Housing for the motor of a robot arm joint, between a cast link and the joint's reducer. Heights run from the link's face, positive toward the reducer.

- Link: bore 66, 11.7 deep, widening behind to 84. Ten M3 threads on a 79 circle from 18°; a 3 mm dowel at 180°.
- Reducer: 85 across, its face at +3. Its screws and dowel pass through to the link, and the joint peaks at 107 N m.
- Stator: plain, 60 x 24, from -29 to -5. Its heat must reach the link.
- Rear bearing: 37 x 7, from -38 to -31, pushed forward by a wave washer 1.2 high.
- Front bearing carrier: a ring 62 across, resting at -4.
- Brake, 1.2 N m: against the rear end at -40.5, three M3 on a 57 circle at 48°, 132° and 255°. Stator leads leave at 90°.
- Dry indoor use; 80 a year.

Both bearings, the stator and the link's bore must share one axis. I turn the can from 6061 with all its seats cut in one chucking; aluminium also leads the stator's heat into the link.

The outside is 65.96, a sliding fit in the 66 bore. The stator has no screw holes, so it is glued: its seat is 60.06 and ends on a 0.5 mm ledge at -29. That leaves a wall of 2.95. In front, a 62 counterbore down to -4 takes the bearing carrier and leaves 2 mm.

The rear wall is 9.5 thick. It holds the bearing, a 1.3 mm lip for the washer to push on, and enough thread for the brake's M3 screws. A 4.2 hole lets the leads out.

The flange is 85 across like the reducer, and 3 thick. The joint's screws clamp it between reducer and link through 3.4 holes. A 3.1 hole passes the dowel. Drilling follows turning, and the can stays bare.

The model, in CadQuery:

```python
"""Motor can 25."""

import math
import cadquery as cq

SLIP = 0.04
BOND = 0.06
LEAD_IN = 0.5
CLEAR = {2: 2.4, 2.5: 2.9, 3: 3.4, 4: 4.5, 5: 5.5, 6: 6.6, 8: 9, 10: 11}  # ISO 273, medium


def polar(radius, angle):
    return radius * math.cos(math.radians(angle)), radius * math.sin(math.radians(angle))


flange, thick = 85, 3
bolt_circle, bolt_count, bolt_thread = 79, 10, 3
can_size = 66
stator_size, stator_length = 60, 24
race, race_width = 37, 7
brake_thread = 3

plate_z = thick - race_width
stator_z = plate_z - 1 - stator_length
wall_z = stator_z - 2
can_z = wall_z - race_width - 2.5
pin = bolt_thread  # a dowel in the gear's case clocks the drive in its seat
rim = min(can_size / 2 - 4.2, (stator_size - brake_thread) / 2)  # radius of the rear screws and leads

STATOR_LEAD_ANGLE = 90
PIN_PLAY = 0.1

can, stator = can_size - SLIP, stator_size + BOND
seat = stator_size + 2

# (diameter, z) corners
profile = [
    (race - 4, can_z), (can - 2 * LEAD_IN, can_z), (can, can_z + LEAD_IN), (can, 0), (flange, 0), (flange, thick),
    (seat + 2 * LEAD_IN, thick), (seat, thick - LEAD_IN), (seat, plate_z), (stator, plate_z), (stator, stator_z),
    (stator - 1, stator_z), (stator - 1, wall_z), (race + 0.6, wall_z), (race, wall_z - 0.3),
    (race, can_z + 1.3), (race - 4, can_z + 1.3),
]
part = (
    cq.Workplane("XZ")
    .polyline([(d / 2, z) for d, z in profile])
    .close()
    .revolve(360, (0, 0, 0), (0, 1, 0))
)

seat_screws = (
    cq.Workplane("XY")
    .polarArray(bolt_circle / 2, 180 / bolt_count, 360, bolt_count)
    .circle(CLEAR[bolt_thread] / 2)
    .extrude(thick)
)
seat_pin = (
    cq.Workplane("XY")
    .pushPoints([polar(bolt_circle / 2, 180)])
    .circle((pin + PIN_PLAY) / 2)
    .extrude(thick)
)
rear_screws = (
    cq.Workplane("XY", origin=(0, 0, can_z))
    .pushPoints([polar(rim, angle) for angle in (48, 132, 255)])
    .circle(brake_thread / 2)
    .extrude(stator_z - can_z)
)
stator_lead = (
    cq.Workplane("XY", origin=(0, 0, can_z))
    .pushPoints([polar(rim - 0.4 * (can_size - stator_size - 3), STATOR_LEAD_ANGLE)])
    .circle(4.2 / 2)
    .extrude(stator_z - can_z)
)

result = part.cut(seat_screws).cut(seat_pin).cut(rear_screws).cut(stator_lead)
```
